Three mains outlets share one moulded body, and this part closes it from behind and supports the contacts. Datum: the face the contacts stand on, middle of the gang; mm.

- The body's three hollow nylon bosses end on this face at x 0 and ±24.4. Each is 15.8 x 23 with the two corners at +x cut by 4.5. The hollow is 12.7 x 19.6, the same corners cut by 3.3, and two ribs 1.4 thick at y ±3.5 part it into a lane for each contact. Tongues on the ribs, 13.5 x 0.8 and 0.8 high, lie at y -3.2 and 3.8.
- Per outlet, three contacts centred at (-2, -7), (2, 0), (-2, 7). Two leaves, 0.8 thick, are centred 2.1 either side in y and reach 2.4 either side in x. A 0.8 thick spine is centred 3.7 away, toward +x for the first, -x for the others.
- Contact tabs, 4.8 x 0.8, pass through at y -9.1, 2.1 and 9.1.
- Contacts must stand unaided while the body is lowered over them.
- The closed gang passes a 74 x 33.3 window.
- Bars are soldered to the tabs 11 behind the face.
- Plugging pushes with 100 N. Never reopened. 80,000 a year.

Never reopened means it can be welded, so the plate is PA6 V0 like the nylon bosses it joins. It is 70 x 28 and 2 thick, which passes the window and leaves 9 between nylon and solder.

A rim 2.7 high surrounds each boss. Its lowest 1 mm is 0.25 too tight all round, and ultrasound melts the boss into it. Above that the rim opens at 25 degrees, to centre the boss and catch the flash. The weld is about 70 mm² a boss, so 100 N on one gives 1.4 MPa.

Crush ribs in the tab slots keep the contacts upright. Plain slots, with 0.2 of play over a depth of 2, would let a contact lean by 6 degrees or more. Pegs 3.2 wide at the open sides wouldn't stop it: the leaves stand 3.4 apart and pass on either side. So each slot has a rib in the middle of both long sides, with 0.7 between the two, and the 0.8 tab is pressed in until the contact stands flat on the face. The tab bites 0.05 into each rib, over a strip 0.5 wide and 1 high. At only 10 MPa and a friction of 0.2 the pair holds with 2 N, some 80 times the weight of a 2.4 g contact. Six pegs, 3 high and 0.2 clear, stand behind the spines of the first two contacts in each outlet, as a further stop that way. The tab slots are 5.2 x 1.2 and widen toward the contacts, where the ribs slope back too, to lead the tabs in.

Grooves with 0.1 of play take the tongues. Everything draws straight, so a two-plate mould is enough.

The model, in CadQuery:

```python
"""Outlet back."""

import math

import cadquery as cq

BOSS = (15.8, 23, 4.5, 2)
PINS = {"L1": (-2, -7), "PE": (2, 0), "L2": (-2, 7)}
WAYS = 3
PITCH = 24.4
HOLLOW = (12.7, 19.6, 3.3, 0)
RIB = 1.4
TONGUE, GROOVE_PLAY = 0.8, 0.1  # on each rib, lengthening the creepage to 3.6
BACK, BACK_T, PEG, PEG_PLAY, TAB_SLOT = (70, 28), 2, (1.6, 3.2, 3), 0.2, (5.2, 1.2)
CRUSH_GAP, CRUSH_R, CRUSH_H = 0.7, 0.6, 1  # two ribs in each tab slot grip the 0.8 tab
WELD_BITE, WELD_DEPTH, RIM_W, RIM_H = 0.25, 1, 1.5, 2.7  # ultrasonic shear joint: each boss melts into a rim that is too tight for it
LEAF_T = 0.8
LEAF_Y = 2.1
SPINE_X = -3.7
CONTACT_TURN = {"L1": 180, "PE": 0, "L2": 0}  # both lines have their tabs outward
WAY_X = [(k - (WAYS - 1) / 2) * PITCH for k in range(WAYS)]
SEATS = {pole: cq.Location((x, y, 0), (0, 0, CONTACT_TURN[pole])) for pole, (x, y) in PINS.items()}
CONTACT_AT = [cq.Location((x, 0, 0)) * seat for x in WAY_X for seat in SEATS.values()]


def keyed(width, height, cut, radius, grow=0):
    """The C13 outline, with two corners cut on the earth side."""
    x, y = width / 2, height / 2
    points = [(-x, -y), (x - cut, -y), (x, cut - y), (x, y - cut), (x - cut, y), (-x, y)]
    outline = cq.Wire.makePolygon([cq.Vector(px, py, 0) for px, py in points], close=True)
    if radius:
        outline = outline.fillet2D(radius, outline.Vertices())
    if grow:
        outline = outline.offset2D(grow)[0]
    return outline


def outlet_tongues(play=0):
    """A tongue on the end of each rib, set toward +y to keep its groove off the earth contact's tab slot; with play, its groove."""
    y = (RIB - TONGUE) / 2
    return (
        cq.Workplane("XY")
        .pushPoints([(x, y + side * PINS["L2"][1] / 2) for x in WAY_X for side in (-1, 1)])
        .rect(HOLLOW[0] + TONGUE + 2 * play, TONGUE + 2 * play)
        .extrude(-TONGUE - play, taper=2)
    )


ways = [(x, 0) for x in WAY_X]
back = (
    cq.Workplane("XY")
    .placeSketch(cq.Sketch().rect(*BACK).vertices().fillet(2))
    .extrude(-BACK_T, taper=2)
)

rim = keyed(*BOSS, grow=RIM_W)
back = back.union(
    cq.Workplane("XY")
    .pushPoints(ways)
    .eachpoint(lambda loc: rim.moved(loc), True)
    .extrude(RIM_H, taper=2)
)

bite = keyed(*BOSS, grow=-WELD_BITE)
for start, height, taper in ((0, WELD_DEPTH, 0), (WELD_DEPTH, RIM_H - WELD_DEPTH, -25)):  # the funnel centres the boss and takes the flash
    back = back.cut(
        cq.Workplane("XY", origin=(0, 0, start))
        .pushPoints(ways)
        .eachpoint(lambda loc: bite.moved(loc), True)
        .extrude(height, taper=taper)
    )

# pegs behind the spines stop a lean that way; at the open sides the leaves would pass on either side of them
behind_spine = cq.Location((SPINE_X - (LEAF_T + PEG[0]) / 2 - PEG_PLAY, 0, 0))
pegs = [cq.Location((x, 0, 0)) * SEATS[pole] * behind_spine for x in WAY_X for pole in ("L1", "PE")]
back = back.union(
    cq.Workplane("XY").pushPoints(pegs).rect(*PEG[:2]).extrude(PEG[2], taper=4)
)

# the tab slots widen from TAB_SLOT at the outside to the inner face
flare = 2 * BACK_T * math.tan(math.radians(4))
back = back.cut(
    cq.Workplane("XY")
    .pushPoints([contact * cq.Location((0, LEAF_Y, 0)) for contact in CONTACT_AT])
    .rect(TAB_SLOT[0] + flare, TAB_SLOT[1] + flare)
    .extrude(-BACK_T, taper=4)
)
# crush ribs in the middle of the slots' long sides hold the contacts upright
crush_ribs = [
    contact * cq.Location((0, LEAF_Y + side * (CRUSH_GAP / 2 + CRUSH_R), 0))
    for contact in CONTACT_AT for side in (-1, 1)
]
for start, height, taper in ((-BACK_T, CRUSH_H, 0), (CRUSH_H - BACK_T, BACK_T - CRUSH_H, 25)):  # the upper part slopes back, to let the tab in
    back = back.union(
        cq.Workplane("XY", origin=(0, 0, start))
        .pushPoints(crush_ribs)
        .circle(CRUSH_R)
        .extrude(height, taper=taper)
    )

back = back.cut(outlet_tongues(GROOVE_PLAY))

result = back
```
